This part joins the coupler head of an excavator grapple to the four posts that stand on its slewing ring. 150 a year, used outdoors.

Datum: the slewing axis, x and y in the part's plane.
- Above: a flat head plate, 296 (x) × 310 mm, held by eight M12 bolts at x = ±48 and ±127, y = ±113. Stay inside its outline.
- Below: four upright steel posts, each 74 mm wide and 10 mm thick, centred 133 mm from the axis on the diagonals, broad faces toward the axis.
- Sixteen M12 socket screws (10 mm key) lie below on a 212 mm circle, the first on +x. They are tightened from above with this part in place.
- A round oil swivel, 120 mm across, is then lowered in from above. It ends 6 mm above this part's lower face.
- Load: 12 kN hanging, with a 3 kNm tilting moment.

The part must carry a tilting load from posts to bolts and still leave the ring and swivel reachable. A flat plate of S355, 288 × 264 × 15 mm, does this and welds to the posts. It is laser-cut; the bolt and key holes are drilled in a jig.

A corner bolt is loaded most when the load tilts toward it: 6.1 kN from the moment and 1.5 from the weight. It stands 32 mm outside its post: 7.6 kN × 32 mm over a 74 × 15 mm section is about 88 MPa.

The central opening is 130 mm, which leaves 5 mm round the swivel as it goes in. Sixteen 12.5 mm holes pass the 10 mm key, which measures about 11.5 mm over its corners. The bolt holes are 13.5 mm. The closest key and bolt holes leave a web of only 3.8 mm; I accept it because both patterns are given.

The plate's edge runs 8 mm or more outside the posts, which leaves room for fillet welds.

The model, in CadQuery:

```python
"""Adapter plate."""

import cadquery as cq

ADAPTER_T = 15
CLEAR = {6: 6.6, 8: 9, 10: 11, 12: 13.5, 16: 17.5}                     # ISO 273
HEAD_BOLTS = [(x, y) for y in (-113, 113) for x in (-127, -48, 48, 127)]
ADAPTER_W, ADAPTER_L, ADAPTER_HOLE = 288, 264, 130
KEY_HOLE = 12.5                     # lets a hexagon key reach each ring screw
OUTER_BOLT_R, OUTER_BOLTS = 106, 16

result = (
    cq.Workplane("XY")
    .rect(ADAPTER_W, ADAPTER_L)
    .extrude(ADAPTER_T)
    .edges("|Z")
    .fillet(2)
    .faces(">Z")
    .workplane(origin=(0, 0, ADAPTER_T))
    .hole(ADAPTER_HOLE)  # passes the swivel sleeve
    .pushPoints(HEAD_BOLTS)
    .hole(CLEAR[12])
    .polarArray(OUTER_BOLT_R, 0, 360, OUTER_BOLTS)
    .hole(KEY_HOLE)
)
```
